- Fills the inside corners of a welded towing yoke, where a slanting strut meets a side arm and where it meets the head.
- Every corner measures 133° between flat steel faces 32 mm high; only the head's own face, a cheek plate 6 mm thick, rises 26 to 60 mm above the gusset. The strut is 22 thick, annealed 316 (205 MPa), with 2,581 mm³ against bending.
- Worst corner, at the head: the strut's moment is 257 N·m at the joint's centre and falls by 1.4 N·m for each mm along the strut. It doubles in a snatch. The corner itself lies 10 mm nearer the head than that centre.
- Folded back on deck, the yoke rests on the hull's plastic side plates by the two elbow corners.
- The tow cable runs past one of them, so no sharp edges.
- Sea water, millions of load swings.
- 48 a year.

Without a gusset the weld at the head would see 2 × 257 N·m / 2,581 mm³ = 199 MPa in a snatch, with no room for the stress rise of a weld. So the gusset moves the critical spot outward.

Legs of 45 mm put its toe 35 mm beyond the joint's centre, where the moment is 208 N·m: 161 MPa. That leaves a quarter more for the weld toe.

This holds against yielding; the millions of swings are harder. The steady pull puts 208 N·m / 2,581 mm³ = 81 MPa at the toe. If all of it comes and goes, a toe left as welded is too weak: it bears about 70 MPa two million times in air. So the weld toes must be ground smooth, which brings about 90. Sea water takes some of that back, and how deep the real swings go is still to be measured, so the toes are checked for cracks every season.

The shape is a flat triangle with a 133° corner, 83 mm long and 20 high. One shape fits all four corners. Its ends are 2 mm high, not feathered, so the torch has an edge to melt.

It is as thick as the bars are high, 32 mm, and so lies flush with them and feeds load into the whole face. That takes a weld right through: flush sides leave no corner for a fillet, save on top along the cheek, and square edges would leave no groove. So both legs are bevelled at 45°, 15 mm deep from each side, which leaves a 2 mm nose. The bevels run out through the long edge, and leave only its middle 16.5 mm at full thickness; weld metal then builds the thin ends up again. The strut's own seam is dressed flush first, so that the gusset seats in the corner. It is 316 like its neighbours. The outline is plasma-cut from the next thicker plate, faced to 32, milled to its bevels and tumbled, which takes off the sharp edges. The weld makes new ones, so after welding the built-up ends are ground flush and their edges rounded, to spare the tow cable.

The model, in OpenSCAD:

```openscad
// Yoke gusset.

$fn = 96;

ARM_W = 32;
ELBOW_ANGLE = 47;
GUSSET_LEG = 45;
GUSSET_T = ARM_W; // flush with the bars
GUSSET_TOE = 2;
GUSSET_NOSE = 2; // left between the bevels of each leg, for a weld right through

function polar(r, angle) = [r * cos(angle), r * sin(angle)];

MITRE = ELBOW_ANGLE / 2;
GUSSET_HALF = polar(GUSSET_LEG, MITRE);
GUSSET = [
    [0, 0],
    GUSSET_HALF,
    [GUSSET_HALF[0], GUSSET_HALF[1] + GUSSET_TOE],
    [-GUSSET_HALF[0], GUSSET_HALF[1] + GUSSET_TOE],
    [-GUSSET_HALF[0], GUSSET_HALF[1]]
];
thickness = GUSSET_T;

// bevels a leg along x at 45 degrees from both sides; the profile's x runs into the gusset, its y up
module bevel() {
    rotate([90, 0, 90])
        linear_extrude(height = 4 * GUSSET_LEG, center = true)
            polygon([
                [-GUSSET_NOSE / 2, 0],
                [thickness - GUSSET_NOSE / 2, thickness],
                [-thickness, thickness],
                [-thickness, -thickness],
                [thickness - GUSSET_NOSE / 2, -thickness]
            ]);
}

difference() {
    linear_extrude(height = thickness)
        polygon(GUSSET);
    for (s = [1, -1])
        translate([0, 0, thickness / 2])
            rotate([0, 0, s * MITRE])
                bevel();
}
```
